- Last gear of a robot vacuum's side brush drive; it turns the brush and holds it on.
- Heights run along the axis from the back of its teeth.
- Driven by an 11-tooth acetal pinion, module 0.6, 20°, profile shift +0.3, at 11.7 mm centres; its teeth cover heights 0 to 3.
- Runs in an acetal sleeve from 3.2 to 10.8, bore 6.25 narrowing to 6.09 mm.
- The brush's socket starts at 11.1: 3.9 x 3.5 mm, 7.8 deep. Its two narrow ends have windows 2.5 mm wide, from 14.8 to 16.25.
- The customer changes the brush by hand: about 10 N on, 15 N off.
- 0.035 N m at 130 rpm, 0.12 N m in a jam; hair and dust.
- 200,000 a year.

One nylon moulding does three jobs: gear, shaft and snap. Nylon runs well on the acetal pinion and sleeve, and it bends without cracking.

At 11.7 mm centres, module 0.6 gives 28 teeth, with a shift of -0.3 to match the pinion. The face is 3 mm. A jam puts 0.12 N m / 8.4 mm = 14 N on a tooth, about 26 MPa at its root. The shaft starts at 6 mm and tapers with the sleeve, so the play stays at 0.25 mm.

The peg is 3.8 x 3.4 mm, so its flats carry the torque. A 1.8 mm slit splits it into two prongs 1 mm thick, each with a 0.35 mm barb. Closing them strains the root by 1.5 x 1 x 0.35 / 4.2² = 3 %. The barb's leading side is the shallower one, so the brush goes on more easily than it comes off.

A 2.8 mm bore keeps the shaft's wall even. Two slides form the barbs.

CAD program (CadQuery, mm):

```python
"""Brush gear."""

import math
import cadquery as cq

DRAFT = 0.6
MODULE = 0.6
SHIFT = 0.3
BACKLASH = 0.07
FACE = 3
TIER = 3.3
FIRST_TIER = 2
BRUSH_CASE_Z, BRUSH_TEETH = 35, 28
BRUSH_PEG, PEG_SLIT, PEG_BARB, PEG_BARB_W, PEG_WINDOW_Z = (3.8, 3.4), 1.8, 0.35, 2.2, (58.4, 59.85)  # two prongs: on with 10 N, off with 15


def polar(r, angle):
    return r * math.cos(math.radians(angle)), r * math.sin(math.radians(angle))


def both_sides(points):
    return [*points, *((-x, y) for x, y in reversed(points))]


def teeth(module, count, shift=0):
    """A 20 degree involute spur gear, with a tooth on +x."""
    pressure, pitch = math.radians(20), module * count / 2
    base, root, tip = pitch * math.cos(pressure), pitch + module * (shift - 1.25), pitch + module * (shift + 1)
    middle = (base + tip) / 2
    thick = module * (math.pi / 2 + 2 * shift * math.tan(pressure)) - BACKLASH

    def involute(a):
        return math.tan(a) - a

    def half(r):
        return math.degrees(thick / 2 / pitch + involute(pressure) - involute(math.acos(min(base / r, 1))))

    outline = cq.Workplane("XY").moveTo(*polar(root, -half(root)))
    for k in range(count):
        at = 360 * k / count
        if k:
            outline = outline.lineTo(*polar(root, at - half(root)))
        outline = (
            outline.lineTo(*polar(base, at - half(base)))
            .threePointArc(polar(middle, at - half(middle)), polar(tip, at - half(tip)))
            .lineTo(*polar(tip, at + half(tip)))
            .threePointArc(polar(middle, at + half(middle)), polar(base, at + half(base)))
            .lineTo(*polar(root, at + half(root)))
        )
    return outline.close()


SLEEVE_END = 54.4 - BRUSH_CASE_Z


def tier(k):
    return FIRST_TIER + k * TIER


PEG_FROM = SLEEVE_END + BRUSH_CASE_Z + 0.3
PEG_TO = 62.4


def make_brush_gear():
    """Output gear with its shaft and the split peg that the brush snaps on"""
    level, side = BRUSH_CASE_Z + tier(2), BRUSH_PEG[0] / 2
    low, high = (z - level for z in PEG_WINDOW_Z)
    peg_from, peg_to = PEG_FROM - level, PEG_TO - level
    barb = [(side - 0.1, low - 0.15), (side + PEG_BARB, low + 0.45), (side + PEG_BARB, low + 0.55), (side - 0.1, high + 0.2)]

    gear = teeth(MODULE, BRUSH_TEETH, -SHIFT).extrude(FACE)
    shaft = cq.Workplane("XY").workplane(offset=FACE).circle(3).extrude(peg_from - FACE, taper=DRAFT)
    peg = (
        cq.Workplane("XY")
        .workplane(offset=peg_from)
        .placeSketch(cq.Sketch().rect(*BRUSH_PEG).vertices().fillet(0.5))
        .extrude(peg_to - peg_from, taper=DRAFT)
    )
    barbs = cq.Workplane("XZ").polyline(both_sides(barb)).close().extrude(PEG_BARB_W / 2, both=True)
    slit = (
        cq.Workplane("XY")
        .workplane(offset=peg_from)
        .rect(PEG_SLIT, 6)
        .extrude(peg_to + 1 - peg_from, taper=-DRAFT)
    )
    bore = cq.Workplane("XY").workplane(offset=-1).circle(1.4).extrude(peg_from - 1.5 + 1, taper=DRAFT)
    return gear.union(shaft).union(peg).union(barbs).cut(slit).cut(bore)


result = make_brush_gear()
```
